- A machine stand of 1.5 mm sheet steel needs something in each lower corner to carry a levelling foot. Four per stand, 12,000 a year.
- Datum: the foot's vertical axis.
- The corner's two walls stand at right angles. Their inner faces lie 26.0 mm from the axis at the part's upper face, and lean inward by 5 degrees going up. The inner corner has a radius of 23.5 mm.
- One wall ends in an inward lip about 104 mm from the corner.
- The foot has an M10 stud. Nuts of 16 mm across flats tighten from above and below.
- Load: up to 650 N upward, when the floor leaves the machine on three feet.
- The stand is painted afterwards.

A flat triangle carries the foot to both walls by the shortest way. At 12,000 a year a compound die pays: it pierces and blanks the plate in one stroke. Mild steel S235 welds readily to the sheet walls.

The legs are 100 mm long, which fits short of the lip and leaves long edges to weld. Their ends are cut 6 mm wide instead of running out to a point. The corner has a radius of 24 mm, so it clears the bend's 23.5 mm.

The stud's hole is 10.5 mm. It lies 26 mm from each wall, so if both walls share the load, each takes 325 x 26 = 8,450 N mm. Over some 50 mm of edge, 3 mm of thickness gives 8,450 / (50 x 3² / 6) = 113 MPa, well under the yield of 235 MPa.

CAD program (OpenSCAD, mm):

```openscad
// Foot gusset.

$fn = 96;

SPLAY = 5;
STAND_HALF_X = 306;  // at the panels' lower edge
STAND_CORNER = 25;
PANEL_BOTTOM = 16;
PANEL_T = 1.5;
GUSSET_Z = 19;
GUSSET_T = 3;
GUSSET_LEG = 100;
GUSSET_HOLE = 10.5;
GUSSET_TIP = 6;  // width of the legs' ends
GUSSET_ROUND = 2;
FOOT_IN = 28;
LEAN = tan(SPLAY);
SLANT = 1 / cos(SPLAY);
eps = 0.01;

// Half width of the stand at a height, a sheet thickness inset.
function stand_half_x(z, inset = 0) =
    STAND_HALF_X - (z - PANEL_BOTTOM) * LEAN - inset * SLANT;

GUSSET_WALL = stand_half_x(GUSSET_Z + GUSSET_T, PANEL_T) - STAND_HALF_X + FOOT_IN;

// Triangle with blunt tips, its square corner at the origin and its legs along +x and +y.
module gusset_outline() {
    corner_r = STAND_CORNER - 1;
    r = GUSSET_ROUND;
    end = GUSSET_LEG - r;
    slope = GUSSET_TIP + r - r * sqrt(2);  // centre of the rounding next to the long edge

    hull() {
        translate([corner_r, corner_r]) circle(corner_r);
        for (p = [[end, r], [end, slope], [slope, end], [r, end]])
            translate(p) circle(r);
    }
}

module gusset() {
    difference() {
        linear_extrude(GUSSET_T)
            translate([GUSSET_WALL, GUSSET_WALL])
                rotate(180)
                    gusset_outline();
        translate([0, 0, -eps])
            cylinder(d = GUSSET_HOLE, h = GUSSET_T + 2 * eps);
    }
}

gusset();
```
